If the drive of a linear axis runs away towards its motor, something has to catch the carriage: 14.6 J, with 2,150 N still pushing. It works between a steel plate and the carriage's flat face, both 40 mm wide and reaching from z 8.5 to at least z 56 above the bed. At the end of normal travel these are 37 mm apart. The next 10 mm must stay free for the electric stop, and at 18 mm metal meets metal. A 16 mm screw turns through the middle at z 36. Room ends at 21 mm on either side of the screw, where guide blocks pass, at z 7 below and z 58 above. The plate is 5.5 mm thick and has two 6 mm holes, 12 mm apart at z 17. There is grease about. One per axis, 1,500 a year.

The free 10 mm leaves a length of 27 mm, of which 9 mm can be squeezed. The work to take in is 14.6 J plus 2.15 kN times the squeeze, 28.6 J at 6.5 mm. Solid polyurethane of 95 Shore A should do that at about 9.8 kN; this is an estimate, still to be tested.

The screw runs through the middle, so I make the bumper a closed ring, 32 mm wide and 41 mm high with a 21 mm bore. An open fork would let its thin sides splay into the blocks that pass beside it. The ring starts 5 mm inside the room on each side and 2.5 mm off the screw, which leaves space to swell.

It is moulded in one piece with two stems, 5 mm long. Two barbs on each, 6.7 mm across, grip in the plate's 6 mm holes, so it needs no screws in the path of the blow.

CAD program (FreeCAD, mm):

```python
"""Bumper. A closed ring, so that its thin sides can't splay."""

import FreeCAD as App
import Part
from FreeCAD import Vector

overtravel = 10
axis_z = 36
home_y = 118.5
drive_length = 15
journal_length = 36
boss_y0 = 12.5
shaft_length = 30
hub_gap = 13
spacer_length = 5.5
screw_y = shaft_length + hub_gap
shoulder_y = screw_y + drive_length + journal_length
retainer_y = shoulder_y - spacer_length
retainer_thick = 5.5
retainer_hole = 21
retainer_y1 = retainer_y + retainer_thick
bumper_z, bumper_corner, bumper_r = 11, 3, 0.5  # its lower side
ring_width, ring_top, ring_corner = 32, 52, 8
ring_length = home_y - overtravel + boss_y0 - retainer_y1
stems = [(side * 6, 17) for side in (1, -1)]
stem_d = 6
stem_fit = 0.1
stem_tip_d = 5.2
stem_length = 5
barb_fit, barb_land, barb_zs = 0.7, 0.3, (-3.2, -1.2)  # two rings that hold each stem in its hole


def corners_at(shape, x, y):
    """The two upright edges of a symmetric block at -x and x."""
    return [e for e in shape.Edges
            if abs(abs(e.CenterOfMass.x) - x) < 0.01 and abs(e.CenterOfMass.y - y) < 0.01]


def stemmed_pad(pad, length):
    """A pad on two barbed stems. It stands on z = 0, with y up from the underside of the base."""
    stem_r, barb_r = (stem_d + stem_fit) / 2, (stem_d + barb_fit) / 2
    barbs = [corner for z in barb_zs for corner in ((barb_r, z - barb_land), (barb_r, z), (stem_r, z))]
    points = [(0, -stem_length), (stem_tip_d / 2, -stem_length), *barbs, (stem_r, 0), (0, 0), (0, -stem_length)]
    profile = Part.Face(Part.makePolygon([Vector(x, 0, z) for x, z in points]))
    stem = profile.revolve(Vector(0, 0, 0), Vector(0, 0, 1), 360)

    top_edges = [e for e in pad.Edges if abs(e.CenterOfMass.z - length) < 0.01]
    pad = pad.makeFillet(bumper_r, top_edges)
    return pad.multiFuse([stem.translated(Vector(x, y, 0)) for x, y in stems]).removeSplitter()


ring = Part.makeBox(ring_width, ring_top - bumper_z, ring_length, Vector(-ring_width / 2, bumper_z, 0))
ring = ring.makeFillet(ring_corner, corners_at(ring, ring_width / 2, ring_top))
ring = ring.makeFillet(bumper_corner, corners_at(ring, ring_width / 2, bumper_z))
ring = ring.cut(Part.makeCylinder(retainer_hole / 2, ring_length, Vector(0, axis_z, 0)))

result = stemmed_pad(ring, ring_length)
Part.show(result)
```
